Lower plate of a lift carriage that carries a swinging gripper; two a year, indoors. Datum: midway between the mast's two 38.1 tubes, which stand at x ±63.5; y runs rearward.

A second plate lies 38.1 above. M4 screws join them: roller blocks at (±28.5,±12.5), shaft clamps at (±52,-101.5) and (±52,-76.5), standoffs at (±45,-113), (0,-63) and (50,-57.5). An M6 rope adjuster stands above (0,14), its rope end reaching down toward the plate; the rope lifts with 55 N. Rubber buffers, 16 across, meet the underside at (±20,0).

The gripper turns about y -89, midway between the plates. At its lowest, a rubber hose 114 long comes down on this plate's upper face along y -148, with 372 N when the motor stalls. The gripper's side plates swing at x ±82.5.

The plate is flat, so I cut it by laser from 3.04 mm 6061-T6. Its sides lie at x ±61, with round cut-outs that clear the tubes by 2.4 mm.

The hose decides the front. It lands well ahead of the shaft clamps, so the plate runs on as a lip to y -155. The lip is 136 mm wide, which takes the whole 114 mm hose and stays 14 mm inside the gripper's plates. From the front standoffs the lever is 35 mm: 372 x 35 = 13 N m. With two screw holes taken off, the section bears that at 67 MPa, far below the alloy's yield of about 275.

A triangular pocket between the roller blocks and the clamps saves mass. It ends ahead of the buffers, which need whole metal. A 6.6 mm hole lies under the rope adjuster.

The model, in CadQuery:

```python
"""Carriage bottom plate."""

import cadquery as cq

PLATE = 3.04
CLEAR = {3: 3.4, 4: 4.5, 5: 5.5, 6: 6.6}
MAST_Y = -102
TUBE_STEP = 63.5
TUBE_X = [TUBE_STEP * (4 - k) for k in range(4)]
TUBE_PASS = 21.5
GUIDE_BOLT = (35, 12.5)
STANDOFF_D = 7
FOOT_HALF, TIP, WEB = 37, 2.5, 6
CARRIAGE_FORK_X = TUBE_X[3] - GUIDE_BOLT[0]
SHEAVES = {1: (-4, 50), 2: (-30, 50), 3: (0, 32)}  # the lift's rope pulleys; the third one's rope lifts this carriage
ROPE_ENDS = {2: (SHEAVES[1][0], 30), 3: (SHEAVES[2][0], 30), 4: (SHEAVES[3][0], 14)}  # where each rope ends; the last is this carriage's
CARRIAGE_HALF = 61
CARRIAGE_REAR = 22
LIP_HALF = 68
LIP_BACK = -105
LIP_FRONT = -155
CARRIAGE_STANDOFFS = [(45, -113), (0, -63)]
WRIST_Y = -191
WRIST_BOLT = (52, 12.5)
HOSE_D = 16
HOSE_Y = 20
REST_SPOT = (50, WRIST_Y - MAST_Y + HOSE_Y + (HOSE_D + STANDOFF_D) / 2)


def both(spots):
    """The spots and their mirror images across x = 0."""
    return list(spots) + [(-x, *rest) for x, *rest in spots if x]


def outline(right):
    """A closed outline from its right half."""
    return list(right) + [(-x, y) for x, y in reversed(right) if x]


def rounded(corners, radius, thick=PLATE):
    return cq.Workplane("XY").polyline(corners).close().extrude(thick).edges("|Z").fillet(radius)


def pocket(*corners):
    """A three-cornered lightening hole that leaves half a web along each side."""
    a, b, c = (cq.Vector(*p) for p in corners)
    sides = [(b - c).Length, (a - c).Length, (a - b).Length]
    middle = (a * sides[0] + b * sides[1] + c * sides[2]) * (1 / sum(sides))
    inscribed = (b - a).cross(c - a).Length / sum(sides)
    spots = [middle + (p - middle) * (1 - WEB / 2 / inscribed) for p in (a, b, c)]
    return rounded([(p.x, p.y) for p in spots], 2.5)


def guide_bolts(k, side):
    """The bolts of a roller block that stands on that side of tube k."""
    return [(TUBE_X[k] + side * GUIDE_BOLT[0], s * GUIDE_BOLT[1]) for s in (-1, 1)]


WRIST_SPOTS = [(WRIST_BOLT[0], WRIST_Y - MAST_Y + s * WRIST_BOLT[1]) for s in (-1, 1)]


def carriage_plate(front, bolts):
    tip = TUBE_X[3] - TIP
    return (
        rounded(outline(front + [(tip, 23), (tip - 8, FOOT_HALF - 1), (CARRIAGE_FORK_X + 2, CARRIAGE_REAR)]), 2)
        .faces(">Z")
        .workplane(origin=(0, 0, 0))
        .pushPoints(both([(TUBE_X[3], 0)]))
        .hole(2 * TUBE_PASS)
        .pushPoints(both(guide_bolts(3, -1) + bolts) + [REST_SPOT])
        .hole(CLEAR[4])
        .pushPoints([ROPE_ENDS[4]])
        .hole(CLEAR[6])
    )


result = carriage_plate(
    [(LIP_HALF, LIP_FRONT), (LIP_HALF, LIP_BACK), (CARRIAGE_HALF, LIP_BACK + 7)],
    CARRIAGE_STANDOFFS + WRIST_SPOTS,
).cut(pocket((-36, -56), (36, -56), (0, -8)))
```
